Datum: crankshaft axis in the case's joint plane; x left, y back, z up; mm.

- Job: front half of a toy-sized gear case, which also holds the motor.
- Crankshaft: 2.5, with a collar from y = 0.6 and the crank's hub ahead of y = -2.65. 83 N across it at worst, 107 rpm.
- Gear pins: 1.2, from y = -3.2, at (x, z) = (-5.20, 4.53) and (0.63, 7.17). The gears' hubs start at y = -1.3; their teeth, 9.7 and 8.8 across, at y = 0.95 and -1.0. The crankshaft's gear, 10.7 across, starts at y = 3.35.
- Worm: upright at x = 7.03, 5.6 across, z = 3.6 to 11.7.
- Motor above it: 12 can, 10 over flats in y, z = 13.1 to 28.1; end bosses 4; terminals on top at ±4.2 in x.
- Rear half: 1.7 x 5 screws from behind, heads at y = 1.4, at (-10.2, 11.4) and (10.6, -0.8).
- Body: 2.15 socket at the first screw, from y = -5.9; rib at x = 0, ending at y = -1.3, below z = -7.
- A moving bar passes at y = -6.2.
- Legs: rear ears 6.1 across at (±8, -5.5); the case goes in between them from behind.
- 100,000 a year.

Acetal lets the case be its own bearing. The crankshaft runs in a greased 2.7 mm bore, 2.9 long, which sees 83/(2.5 x 2.9) = 11 MPa at worst. The bearing's boss ends 0.1 short of the collar and so stops the shaft's forward float.

The walls are about 1 mm and follow the gears, so the shell is a row of short drums. Blind 1.25 mm seats hold the pins. Countersinks at their mouths give the gears' gate stubs room to turn.

The motor sits in an 8 mm high cradle. A 5 mm strap climbs its flat side and hooks 2.4 mm over the top, short of the end boss and between the terminals. The hook points along y, the way the mould opens, so it needs no slide, and it saves a clamp.

Two bosses take the screws with 3.6 mm of thread. The first carries a 2 mm peg for the body's socket, and a foot at the bottom meets the rib.

The model, in OpenSCAD:

```openscad
// Case front.

$fn = 96;
eps = 0.01;

DRAFT = 1.0;
BOSS_DRAFT = 0.6;
LEAD_IN = 0.3;
END_PLAY = 0.1;  // of each running gear, a side
SMALL_SCREW = [1.7, 5, 3.2, 1.41, 1.35, 1.9];  // diameter, length, head diameter, head height, pilot hole, clearance hole
WORM_FORM = [0.4, 20];  // module and pressure angle
SPUR_FORM = [0.5, 25];
PINION_TEETH = 8;
OUTPUT_TEETH = 20;
IDLER_TEETH = 18;
WHEEL_TEETH = 20;
WORM_MODULE = WORM_FORM[0];
WORM_PITCH_D = 4.8;
CLOSE_UP = 0.1;  // half the play of two bearings, by which the tooth forces part the gears
OUTPUT_CENTRES = SPUR_FORM[0] * (PINION_TEETH + OUTPUT_TEETH) / 2 - CLOSE_UP;
IDLER_CENTRES = SPUR_FORM[0] * (PINION_TEETH + IDLER_TEETH) / 2 - CLOSE_UP;
WHEEL_REACH = 7.2;  // from the crank: the boss of the wheel's pin clears the output gear's teeth by 0.4
WHEEL_ANGLE = 85;
IDLER_ANGLE = WHEEL_ANGLE + acos((pow(OUTPUT_CENTRES, 2) + pow(WHEEL_REACH, 2) - pow(IDLER_CENTRES, 2)) / (2 * OUTPUT_CENTRES * WHEEL_REACH));
IDLER_AT = polar(OUTPUT_CENTRES, IDLER_ANGLE);
WHEEL_AT = polar(WHEEL_REACH, WHEEL_ANGLE);
WORM_X = WHEEL_AT[0] + (WORM_MODULE * WHEEL_TEETH + WORM_PITCH_D) / 2;
OUTPUT_Y = [3.35, 6.6];
PIN_START_Y = -3.2;
PIN_SEAT_D = 1.25;
SHAFT_BORE = 2.7;
PIN_SEAT_SINK = 0.7;
COLLAR_Y = [0.6, OUTPUT_Y[0]];
CASE_WALL = 1.0;
CASE_FRONT_Y = -1.4;
OUTPUT_WALL = 0.9;  // so that the case goes in between the legs' rear ears
OUTPUT_ROOM_D = 11.4;
IDLER_ROOM_D = 10.5;
WHEEL_ROOM_D = 9.5;
WORM_ROOM_R = 3.15;
WORM_ROOM_Z = [2.9, 11.95];
CASE_EARS = [[-10.2, 11.4], [10.6, -0.8]];
CASE_EAR_D = 3.8;
CASE_EAR_T = 1.4;
CASE_BOSS_END_Y = -5.8;
CASE_PEG_D = 2;
CASE_PEG_L = 2;
PIN_BOSS_D = 3;
BEARING_D = 4.6;
CASE_FOOT_W = 4;
CASE_FOOT_Z = -8.4;
CASE_FOOT_T = 1.2;
CRADLE_H = 8;
STRAP_W = 5;
CLAW_REACH = 2.4;
MOTOR_D = 12;
MOTOR_FLATS = 10;
MOTOR_L = 15;
MOTOR_Z = 13.1;
MOTOR_BOSS_D = 4;
MOTOR_PLAY = 0.08;
HEAD_W = 50;
HEAD_H = 43.5;
TOWER_HALF = MOTOR_FLATS / 2 + MOTOR_PLAY + CASE_WALL;

outside = CASE_FRONT_Y - CASE_WALL;
flat = -MOTOR_FLATS / 2 - MOTOR_PLAY;
top = MOTOR_Z + MOTOR_L + MOTOR_PLAY;

function polar(radius, angle) = [radius * cos(angle), radius * sin(angle)];

// An outline of (radius, y), turned about the y axis.
module turned(outline) {
    rotate([-90, 0, 0]) rotate_extrude() polygon(outline);
}

// A boss, pin or hole along y: d across at y0, and narrower by its draft at y1.
module round_y(d, y0, y1, draft = 0) {
    turned([[0, y0], [d / 2, y0], [d / 2 - abs(y1 - y0) * tan(draft), y1], [0, y1]]);
}

// A hole along y with a lead-in at its mouth y0.
module bore(d, y0, y1, draft = 0, lead = LEAD_IN) {
    way = sign(y1 - y0);
    r = d / 2;
    turned([[0, y0 - way * eps], [r + lead, y0 - way * eps], [r + lead, y0], [r, y0 + way * lead],
            [r - abs(y1 - y0) * tan(draft), y1], [0, y1]]);
}

// A pin along y with a lead-in at its tip y1.
module peg(d, y0, y1, lead = LEAD_IN) {
    way = sign(y1 - y0);
    turned([[0, y0], [d / 2, y0], [d / 2, y1 - way * lead], [d / 2 - lead, y1], [0, y1]]);
}

// A sketch in (x, z), extruded forward from y = 0, toward -y.
module forward(amount) {
    rotate([90, 0, 0]) linear_extrude(amount) children();
}

module spots(places) {
    for (place = places) translate([place[0], 0, place[1]]) children();
}

// The front of the gear case as a solid, from y = start; grow 0 gives its room.
module case_body(grow, start = 0) {
    depth = CASE_FRONT_Y - grow;
    r = WORM_ROOM_R + grow;
    motor_r = MOTOR_D / 2 + MOTOR_PLAY + grow;
    low = WORM_ROOM_Z[0] - grow;
    high = WORM_ROOM_Z[1] + grow;
    seat = MOTOR_Z - motor_r * tan(DRAFT) - grow;
    end = MOTOR_Z + (grow > 0 ? CRADLE_H : MOTOR_L);
    half = MOTOR_FLATS / 2 + MOTOR_PLAY + grow;

    intersection() {
        // the worm's chamber and the motor's cradle, their ends coned for draft
        translate([WORM_X, 0, 0]) rotate_extrude() {
            polygon([[0, low], [1, low], [r, low + r * tan(DRAFT)], [r, high], [0, high]]);
            polygon([[0, seat], [1, seat], [motor_r, seat + motor_r * tan(DRAFT)], [motor_r, end],
                     [1, end + motor_r * tan(DRAFT)], [0, end + motor_r * tan(DRAFT)]]);
        }
        translate([-HEAD_W / 2, -half, -HEAD_H]) cube([HEAD_W, half + start, 2 * HEAD_H]);
    }
    round_y(OUTPUT_ROOM_D + 2 * min(grow, OUTPUT_WALL), start, depth, BOSS_DRAFT);
    spots([IDLER_AT]) round_y(IDLER_ROOM_D + 2 * grow, start, depth, DRAFT);
    spots([WHEEL_AT]) round_y(WHEEL_ROOM_D + 2 * grow, start, depth, DRAFT);
}

// Shell, ears and foot.
module case_half() {
    middles = [IDLER_AT, WHEEL_AT];
    difference() {
        union() {
            case_body(CASE_WALL);
            forward(CASE_EAR_T)
                for (i = [0, 1]) hull() {
                    translate(CASE_EARS[i]) circle(d = CASE_EAR_D);
                    translate(middles[i]) circle(d = CASE_EAR_D);
                }
            forward(CASE_FOOT_T)
                translate([-CASE_FOOT_W / 2, CASE_FOOT_Z]) square([CASE_FOOT_W, -CASE_FOOT_Z]);
        }
        case_body(0, eps);
        translate([WORM_X, 0, (WORM_ROOM_Z[1] + MOTOR_Z) / 2])
            cylinder(r = MOTOR_BOSS_D / 2 + 0.05, h = 2 * CASE_WALL, center = true);
    }
}

// the strap, whose claw holds the motor down
module strap() {
    translate([WORM_X, 0, 0]) rotate([90, 0, 90]) linear_extrude(STRAP_W, center = true)
        polygon([[flat, top], [flat + CLAW_REACH, top], [flat + CLAW_REACH, top + CASE_WALL],
                 [flat, top + CASE_WALL], [-TOWER_HALF, top + CASE_WALL - LEAD_IN],
                 [-TOWER_HALF, MOTOR_Z + CRADLE_H - 1], [flat, MOTOR_Z + CRADLE_H - 1]]);
}

difference() {
    union() {
        case_half();
        strap();
        spots([IDLER_AT, WHEEL_AT]) round_y(PIN_BOSS_D, outside + eps, PIN_START_Y - 0.9, DRAFT);
        round_y(BEARING_D - 0.2, CASE_FRONT_Y - eps, COLLAR_Y[0] - END_PLAY, DRAFT);
        spots(CASE_EARS) round_y(CASE_EAR_D - 0.2, -CASE_EAR_T + eps, CASE_BOSS_END_Y, DRAFT);
        spots([CASE_EARS[0]]) peg(CASE_PEG_D, CASE_BOSS_END_Y + eps, CASE_BOSS_END_Y - CASE_PEG_L);
    }
    spots([IDLER_AT, WHEEL_AT]) bore(PIN_SEAT_D, CASE_FRONT_Y, PIN_START_Y, lead = PIN_SEAT_SINK);
    bore(SHAFT_BORE, COLLAR_Y[0] - END_PLAY, outside - eps, lead = 0.1);
    spots(CASE_EARS) bore(SMALL_SCREW[4], 0, CASE_BOSS_END_Y + 1, BOSS_DRAFT, lead = 0.2);
}
```
